This is the bottom of an outdoor electrical cabinet on castors; 20 are needed a year. Positions are from the centre of the floor.

- Closes the underside of a welded steel frame, an octagon 790 mm across flats with 79 mm cut from each corner along both sides. Its tubes are 25 mm wide.
- Castor plates, 60 x 60 mm, bolt up through the floor into M6 threads in steel pads on the frame. The threads lie on 48 mm squares about (±305, ±305), and the welded pads may sit 1 mm out of place.
- Carries an electrical tray of 7 kg, held by M4 screws from above at (±245, ±150). Nobody can reach underneath with a spanner.
- Lets out any water that gets in, through mesh plugs made for 12 mm holes.
- Has an M5 earth stud, and stands road spray and frost.

The castor loads go straight from plate to pad and only squeeze the floor, so it has to carry just the 7 kg tray. A flat 2 mm sheet of 5052-H32 is enough. It is laser cut to the frame's outline and powder coated, with the fastener seats masked.

Twelve 4.1 mm holes for blind rivets, three along each long side at 200 mm pitch, lie 12.5 mm in from the edge, on the middle of the tubes. The castor holes are 9 mm for M6, which leaves 1.5 mm all round for pads that were welded slightly off. Four 5.4 mm holes take self-clinching M4 nuts, so the tray screws go in from above with no spanner below. A 5 mm hole takes a press-in earth stud.

Four 12 mm drain holes lie 340 mm out, one near the middle of each long side, so that water finds a way out when the cabinet leans toward any of them. On level ground these four are not enough: under the tray and its own weight the sheet sags by up to 4 mm in the middle, where a puddle would stay. So a fifth 12 mm hole, with a mesh plug like the others, lies at the centre.

CAD program (build123d, mm):

```python
"""Floor."""

import math
from build123d import *

CLINCH_HOLE = {3: 4.2, 4: 5.4, 5: 6.4}
RIVET_HOLE = 4.1
FRAME_HALF, FRAME_CUT = 395, 79  # half the width, and the cut of each corner
TUBE = 25
SHEET = 2
FLOOR_RIVET_X = (-200, 0, 200)
CASTOR_XY = 305
CASTOR_PITCH = 48
CASTOR_HOLE = 9  # in the floor, with room for the scatter of the welded pads
DRAIN_D, DRAIN_R = 12, 340  # screened plugs in the floor: four near its edge, and one at the centre, where it sags
STUD_D = 5
FLOOR_STUD_AT = (-210, -240)
TRAY_SCREWS = [(x, y) for x in (-245, 245) for y in (-150, 150)]


def octagon(w, h, cut):
    x, y = w / 2, h / 2
    return [(cut - x, -y), (x - cut, -y), (x, cut - y), (x, y - cut), (x - cut, y), (cut - x, y), (-x, y - cut), (-x, cut - y)]


def turned(point, angle):
    c, s = math.cos(math.radians(angle)), math.sin(math.radians(angle))
    return point[0] * c - point[1] * s, point[0] * s + point[1] * c


def ring(radius, count, start=0):
    return [turned((radius, 0), start + 360 / count * k) for k in range(count)]


def square(x, y=None):
    return [(i * x / 2, j * (y or x) / 2) for i in (-1, 1) for j in (-1, 1)]


def shifted(points, by):
    return [(x + by[0], y + by[1]) for x, y in points]


FLOOR_RIVETS = [turned((x, TUBE / 2 - FRAME_HALF), 90 * k) for k in range(4) for x in FLOOR_RIVET_X]
CASTORS = [turned((CASTOR_XY, -CASTOR_XY), 90 * k) for k in range(4)]
CASTOR_SCREWS = [p for at in CASTORS for p in shifted(square(CASTOR_PITCH), at)]

with BuildPart() as floor:
    with BuildSketch():
        Polygon(*octagon(2 * FRAME_HALF, 2 * FRAME_HALF, FRAME_CUT), align=None)
        for points, d in ((FLOOR_RIVETS, RIVET_HOLE), (CASTOR_SCREWS, CASTOR_HOLE), (TRAY_SCREWS, CLINCH_HOLE[4]), ([FLOOR_STUD_AT], STUD_D), ([(0, 0), *ring(DRAIN_R, 4)], DRAIN_D)):
            with Locations(*points):
                Circle(d / 2, mode=Mode.SUBTRACT)
    extrude(amount=SHEET)

result = floor.part
```
